A damp cloth trails under the rear of a robot vacuum cleaner, and this plate carries it, follows the floor and pulls off by hand for washing. The datum is the floor under the robot's centre, y forward, z up. The plate lives in a belly recess: x ±74.5, front edge y -60.5, rear edge on a radius of 123.5 mm, roof at z 13 and 1.6 mm thick.

The roof has two sockets 8.7 mm wide at (±56, -90), up to z 28, each with a 5 mm compression spring. Two slots 10.4 mm wide, centred on y -90, run from x ±25.2 to their outer edges at x ±28.1. Cloth and tape are 3 mm thick and pressed down with just under 1 N. The plate must rise 6 mm and drop 1.5 mm, and meets 5 mm square strips and 10 mm bevelled thresholds head on. 100,000 a year.

The plate must float, so nothing clamps it. Its top is at z 7, which leaves 6 mm to the roof. Two hollow pegs, 8.2 mm across at the top, slide loosely in the sockets and let it tilt a little; their bores grip the springs' lower ends, so that no spring is lost when the plate comes off. Coils vary by about 0.1 mm either way, so a bore only 0.06 mm narrower than the spring would let some fall out. Each bore is therefore 4.7 mm wide at its foot, and grips coils of 4.9 to 5.1 mm by 0.2 to 0.4 mm. The springs are pressed home when they are fitted.

Two hooks snap through the slots and stop it 1.5 mm below its normal place. They are 1.2 mm thick, 11.5 mm from root to barb, and bend 0.7 mm: 1.5 × 1.2 × 0.7 / 11.5² = 1 % strain, which ABS takes often. The barbs slope on both sides, so a pull releases them.

The front is bevelled at 30 degrees down to z 1.2. A strip then lifts the plate instead of stopping it, and the nose shields the cloth's front edge.

It is moulded as an open tray with 1.6 mm walls and thin ribs, which keeps it light and flat. Under a level floor the nose would be solid from z 1.2 to z 4.6; these 3.4 mm are twice the wall, and would sink, cool slowly and bow the plate. So the tray's front slope runs on down to z 3.1 at y -71 and ends there at an upright wall, which leaves about 1.6 mm all round. The three ribs that cross this groove reach down to its bottom, or each would bridge a gap that the mould cannot form. They begin at y -68.4, where their feet still lie within the bevelled wall.

The part in build123d (millimetres):

```python
"""Mop plate."""

import math
from build123d import *

THIN = 1.6
DRAFT = 1
SLIGHT = 0.6
SLIGHT_LEAN = math.tan(math.radians(SLIGHT))
SHUT_OFF = 3.2  # lean of the edges at which the mould's halves slide onto each other
SIDES = (-1, 1)  # left, right
RADIUS = 140
MOP_HALF, MOP_FRONT, MOP_R, MOP_Z, MOP_TOP, MOP_NOSE = 73, -62, 122, 3, 7, (9, 1.2)
MOP_LIFT, MOP_DROOP = 6, 1.5
MOP_Y, MOP_PEG_X, MOP_PEG_D, MOP_PEG_TOP, MOP_SPRING_D = -90, 56, 8.2, 21, 5
MOP_HOOK_X, MOP_HOOK_W, MOP_HOOK_T, MOP_BITE = 28, 8.4, 1.2, 0.7
MOP_PEGS = [(s * MOP_PEG_X, MOP_Y) for s in SIDES]
MOP_ROOF = MOP_TOP + MOP_LIFT


def rect(width, depth, radius=0, at=(0, 0)):
    with BuildSketch() as sketch:
        with Locations(at):
            RectangleRounded(width, depth, radius) if radius else Rectangle(width, depth)
    return sketch.face()


def span(x0, x1, y0, y1, radius=0):
    return rect(abs(x1 - x0), abs(y1 - y0), radius, ((x0 + x1) / 2, (y0 + y1) / 2))


def disc(diameter, at=(0, 0)):
    with BuildSketch() as sketch:
        with Locations(at):
            Circle(diameter / 2)
    return sketch.face()


def slot(a, b, width):
    with BuildSketch() as sketch:
        SlotCenterPoint(((a[0] + b[0]) / 2, (a[1] + b[1]) / 2), b, width)
    return sketch.face()


def polygon(points, radius=0):
    """A third number in a point is the radius of that corner."""
    with BuildSketch() as sketch:
        Polygon(*[point[:2] for point in points], align=None)
        for x, y, corner in [point for point in points if len(point) == 3]:
            fillet(sketch.vertices().sort_by_distance((x, y, 0))[0], corner)
        if radius:
            fillet(sketch.vertices(), radius)
    return sketch.face()


def blend(*outlines, less=(), within=None, radius=0):
    """Several outlines as one, less others and clipped by one."""
    with BuildSketch() as sketch:
        add(list(outlines))
        if less:
            add(list(less), mode=Mode.SUBTRACT)
        if within:
            add(within, mode=Mode.INTERSECT)
        if radius:
            fillet(sketch.vertices(), radius)
    return sketch.face()


def prism(outline, z0, z1, draft=DRAFT, on=Plane.XY):
    """The outline drawn from z0 to z1; it narrows by the draft on its way."""
    outline = outline if outline.normal_at().Z > 0 else -outline
    with BuildPart() as body:
        extrude(outline, abs(z1 - z0), taper=draft)
    solid = body.solid() if z1 > z0 else body.solid().mirror(Plane.XY)
    return on.location * Pos(0, 0, z0) * solid


def plate(outline, z0, z1, on=Plane.XY):
    return prism(outline, z0, z1, 0, on)


def turned(profile, at=(0, 0)):
    """A profile of (radius, height) turned about the upright through a point."""
    with BuildPart() as body:
        revolve(Plane.XZ * polygon(profile), Axis.Z)
    return Pos(*at) * body.solid()


def rib(a, b, root, tip, thick=1.1):
    return prism(slot(a, b, thick + 2 * abs(tip - root) * SLIGHT_LEAN), root, tip, SLIGHT)


CLOTH_FRONT, MOP_BARB_Z = MOP_FRONT - MOP_NOSE[0] - 2, MOP_ROOF + THIN + MOP_DROOP


def mop_outline(more=0, front=MOP_FRONT):
    return blend(span(-MOP_HALF - more, MOP_HALF + more, -RADIUS, front + more), within=disc(2 * (MOP_R + more)), radius=4 + more)


def mop_hook_taper(top):
    return prism(rect(2 * (MOP_HOOK_X + 2.5), MOP_HOOK_W, at=(0, MOP_Y)), MOP_Z, top, SHUT_OFF)


def mop_hook_windows():
    inner, top = MOP_HOOK_X - (MOP_BARB_Z - MOP_Z) * SLIGHT_LEAN, MOP_BARB_Z + MOP_BITE + 0.2
    return [prism(span(s * inner, s * MOP_HALF, MOP_Y - MOP_HOOK_W, MOP_Y + MOP_HOOK_W), MOP_Z, top, SLIGHT) & mop_hook_taper(top) for s in SIDES]


(run, keel), floor = MOP_NOSE, MOP_Z + THIN
across = lambda section: plate(polygon(section), -RADIUS, RADIUS, Plane.YZ)
with BuildPart() as mop:
    add(prism(mop_outline(), MOP_TOP, keel))
    # its nose, bevelled at 30 degrees, lifts it over floor strips and shields the cloth's edge
    underside = [(MOP_FRONT + 1, MOP_TOP), (MOP_FRONT - run, keel), (CLOTH_FRONT + 0.5, keel), (CLOTH_FRONT + 0.4, MOP_Z), (-RADIUS, MOP_Z), (-RADIUS, 0), (MOP_FRONT + 1, 0)]
    add(across(underside), mode=Mode.SUBTRACT)
    # the tray, with a groove that cores the nose; the ribs across it are rooted just under its bottom
    groove = keel + 1.9
    add(prism(mop_outline(-THIN), MOP_TOP, keel) & across([(MOP_FRONT - 2.2, MOP_TOP), (MOP_FRONT - run, groove), (MOP_FRONT - run - 0.05, floor), (-RADIUS, floor), (-RADIUS, MOP_TOP)]), mode=Mode.SUBTRACT)
    add([rib((x, MOP_FRONT - 7), (x, -math.sqrt(MOP_R**2 - x**2) + 1.2), groove - 0.05, MOP_TOP) for x in (-40, 0, 40)])
    add(rib((-MOP_HALF + 1, MOP_Y + 8), (MOP_HALF - 1, MOP_Y + 8), floor, MOP_TOP))
    # hollow pegs, whose bores grip the springs' end coils
    r = MOP_PEG_D / 2
    add([turned([(0, floor), (r + 0.17, floor), (r, MOP_PEG_TOP - 0.6), (r - 0.4, MOP_PEG_TOP), (0, MOP_PEG_TOP)], at) for at in MOP_PEGS])
    bore = MOP_SPRING_D / 2
    add([turned([(0, floor), (bore - 0.15, floor), (bore + 0.15, floor + 3), (bore + 0.3, MOP_PEG_TOP), (0, MOP_PEG_TOP)], at) for at in MOP_PEGS], mode=Mode.SUBTRACT)
    # two hooks are its lower stop; a pull of about 10 N takes it off
    add(mop_hook_windows(), mode=Mode.SUBTRACT)
    x, z, barb = MOP_HOOK_X, MOP_BARB_Z, MOP_HOOK_X + 0.1 + MOP_BITE
    root = x - (z - floor) * SLIGHT_LEAN
    hook = [(root - MOP_HOOK_T, floor), (root, floor), (x - 0.1 * SLIGHT_LEAN, z - 0.1), (barb, z + MOP_BITE), (barb, z + MOP_BITE + 0.4), (x - 0.2, z + 3.4), (x - MOP_HOOK_T + 0.05, z + 3.4)]
    add([plate(polygon([(s * u, v) for u, v in hook]), -MOP_HOOK_W, MOP_HOOK_W, Plane.XZ.offset(-MOP_Y)) & mop_hook_taper(z + 4) for s in SIDES])

result = mop.part
```
